- Lets water drain from a pool robot's debris basket when it is lifted out, but keeps the dirt in.
- It must hold back the same 50 micron dust as the basket's main filter.
- Basket floor: polypropylene, flat, with a row of four windows. Each is 36 mm wide and 30 deep, with 4 mm bars between them.
- Datum: the middle of the row. Window centres lie at 20 and 60 mm to each side.
- The basket's side wall rises 21 mm from the row's centre line.
- Load: some 50 mm of water and wet leaves when the basket is lifted out. In use the pump sucks from outside the basket, and once the main filter is clogged it draws on the windows with up to 0.04 bar, as much as 400 mm of water. Owners hose the basket out.
- The basket has one such row at the front and one at the rear, so two per robot: 40,000 a year.

The four windows together measure 156 x 30 mm. One strip over the whole row is simpler than four patches, and the bars between the windows support it. It lies inside the basket, so the pump's 0.04 bar presses it onto the floor and not off its weld, with 36 x 30 x 0.004 = 4.3 N at each window.

I use polypropylene felt of 50 microns, 2 mm thick. A coarser mesh here would let dusty water pass the main filter by. Polypropylene also welds to the basket, so no frame or screws are needed, and there is no glue to fail in chlorine.

The strip is 168 x 40 mm. That leaves 6 mm at the ends and 5 mm along the sides for the weld, and it still clears the basket's wall by 1 mm. Corners are rounded to 4 mm.

A plain outline in sheet material calls for a steel-rule die, which costs little and cuts each piece in one stroke.

The part in build123d (millimetres):

```python
"""Floor screen."""

import math
from build123d import *

FELT_T = 2


def corners(points):
    """Each corner of an outline with the ways to its neighbours, its radius, and 1 if it is convex."""
    spots = [Vector(p[0], p[1]) for p in points]
    area = sum(a.cross(b).Z for a, b in zip(spots, spots[1:] + spots[:1]))
    for k, p in enumerate(points):
        back, on = (spots[k - 1] - spots[k]).normalized(), (spots[(k + 1) % len(spots)] - spots[k]).normalized()
        yield spots[k], back, on, p[2] if len(p) > 2 else 0, math.copysign(1, on.cross(back).Z * area), math.copysign(1, area)


def outline(points, plane=Plane.XY):
    """A sketch through corners (u, v), or (u, v, radius) where they are rounded."""
    ends, edges = [], []
    for spot, back, on, radius, _, turn in corners(points):
        half = math.radians(back.get_angle(on)) / 2
        a, b = (spot + way * radius / math.tan(half) for way in (back, on))
        ends.append((a, b))
        if radius:
            edges.append(Edge.make_three_point_arc(a, spot + (back + on).normalized() * (radius / math.sin(half) - radius), b))
    lines = [Edge.make_line(p[1], q[0]) for p, q in zip(ends, ends[1:] + ends[:1])]
    arcs = iter(edges)
    face = Face(Wire([e for p, line in zip(points, lines) for e in ([next(arcs), line] if len(p) > 2 and p[2] else [line])]))
    return plane * (face if face.normal_at().Z > 0 else -face)


def oblong(u0, u1, v0, v1, radius=0):
    return [(u0, v0, radius), (u1, v0, radius), (u1, v1, radius), (u0, v1, radius)]


FLOOR_SCREEN_PLAN = oblong(-84, 84, -20, 20, 4)

with BuildPart() as part:
    extrude(outline(FLOOR_SCREEN_PLAN), FELT_T)

result = part.part
```
